Closing the front of a drone's infrared obstacle sensor, this part holds two windows and keeps their light apart. Heights are from the ground, x from the centre line, depth from the front edge of the head. The head is a tube with 1.0 mm walls, 26 mm wide at height 92.5, from height 84 to 101, with 3.5 mm bevels at its corners. Both windows are glued in from behind and are 1.0 mm thick: the receiver's has a round front 9.6 mm across at x 4.3, height 93; the emitter's is a 4.6 mm disc with a 2.8 mm front at x −6.3, height 91.8. Inside the head a black wall at x −3.2 begins 1.6 mm behind the front edge. The sensor's board passes through a slot in this wall, from height 90.4 to 91.25, but ends 2.7 mm behind the front edge. The face is glued in and takes knocks when the drone hits something. We build 100,000 a year.

The face has to be opaque and to bridge the gap between the head's inner wall and the windows. ABS coloured with carbon black does the first (black dyes can let infrared through), and moulding makes plate, rim and partition together.

The plate is 1.2 mm thick, with edges sloping at 12°. Behind it a rim 1.1 mm thick reaches 1.6 mm into the head with 0.12 mm of play, which locates the face and gives the glue a surface. A partition 1.1 mm wide crosses it at x −3.2 and carries on the line of the head's own wall, to screen the light behind the plate. Between the partition and the board's edge the wall's slot stays open, 0.85 mm high and 1.1 mm long, and would let the emitter's light through to the receiver. So once the head is screwed together, and before the face goes in, this hole is filled from the front, up to the board's edge, with silicone coloured with carbon black. It is an alkoxy-curing one, as the acid from the common kind attacks copper, and so can the oxime from many neutral ones; and it is kept off the first 1.6 mm of the head's inner wall, where the face's glue would not hold on it. The face follows while the silicone is soft, and the partition presses it flush. A tongue on the partition would need 0.1 mm of play above, below and behind it, which leaves 0.3 of the hole's 0.9 mm² open. A tongue on the board would not do either, as its glass and resin let infrared through; how much light still crosses inside the board itself, and through the 0.05 mm of play above it, must be measured on a first sensor. A second black wall, 6.2 mm behind the front edge, parts the emitter from the back of the head. The board's slot runs through it too, and beside the board a hole 0.85 mm high and 2.0 mm wide stays open, by which light could get round to the receiver. A long nozzle fills it from the front with the same silicone, in the same step.

The window holes are 9.8 and 3.0 mm at the back, 0.1 mm clear of the windows all round, and widen by 10° toward the front so as not to cut the view. Raised bezels 0.6 mm high, 13 and 4.6 mm across, surround them.

The model, in CadQuery:

```python
"""Turret face: x across, y the height from the ground, z forward from the head's front edge."""

import cadquery as cq

WALL = 1.1
THIN = 1.0  # wall of the small housings
PLATE = 1.2  # flat covers
HEAD_HALF = 13
HEAD_BOTTOM = 84
HEAD_SPLIT = 92.5
HEAD_TOP = 101
HEAD_CHAMFER = 3.5
BIG_EYE, SMALL_EYE, BIG_BEZEL, SMALL_BEZEL = (4.3, 93, 13), (-6.3, 91.8, 4.6), 1.6, 0.8  # eyes: x, height (the model's y), diameter; bezels: width of the ring
BAFFLE_X = -3.2


def both_sides(half):
    """Corners of a symmetric outline, from those on its +x side."""
    return [*half, *((-x, y) for x, y in reversed(half))]


def head_section(inset=0.0):
    """The head's rounded outline, moved inward by inset."""
    side, flat = HEAD_HALF - 0.1, HEAD_HALF - HEAD_CHAMFER
    corners = both_sides([(flat, HEAD_BOTTOM), (side, HEAD_BOTTOM + HEAD_CHAMFER), (HEAD_HALF, HEAD_SPLIT), (side, HEAD_TOP - HEAD_CHAMFER), (flat, HEAD_TOP)])
    wire = cq.Wire.makePolygon([cq.Vector(x, y, 0) for x, y in corners], close=True)
    if inset:
        wire = wire.offset2D(-inset)[0]
    return (
        cq.Sketch()
        .face(wire)
        .vertices(">>Y[1] or >>Y[-2]")
        .fillet(max(3 - inset, 0.15))
        .reset()
        .vertices("<Y")
        .fillet(max(2.5 - inset, 0.15))
        .reset()
        .vertices(">Y")
        .fillet(max(1.5 - inset, 0.15))
        .reset()
    )


FACE_THICK, FACE_LIP = PLATE, 1.6

face = cq.Workplane("XY").placeSketch(head_section()).extrude(FACE_THICK, taper=12)

lip = (
    cq.Workplane("XY")
    .placeSketch(head_section(THIN + 0.12))
    .extrude(-FACE_LIP)
    .cut(cq.Workplane("XY").placeSketch(head_section(THIN + WALL + 0.12)).extrude(-FACE_LIP))
)

# parts the two windows; black silicone fills the wall's slot behind it
baffle = (
    cq.Workplane("XY")
    .center(BAFFLE_X, (HEAD_BOTTOM + HEAD_TOP) / 2)
    .rect(WALL, HEAD_TOP - HEAD_BOTTOM - 2 * (THIN + 0.5))
    .extrude(-FACE_LIP)
)
face = face.union(lip.union(baffle))

for (x, y, d), bezel in ((BIG_EYE, BIG_BEZEL), (SMALL_EYE, SMALL_BEZEL)):
    ring = cq.Workplane("XY", origin=(x, y, FACE_THICK)).circle(d / 2).extrude(0.6, taper=15)
    window = cq.Workplane("XY", origin=(x, y, 0)).circle(d / 2 - bezel).extrude(FACE_THICK + 0.6, taper=-10)
    face = face.union(ring).cut(window)

result = face
```
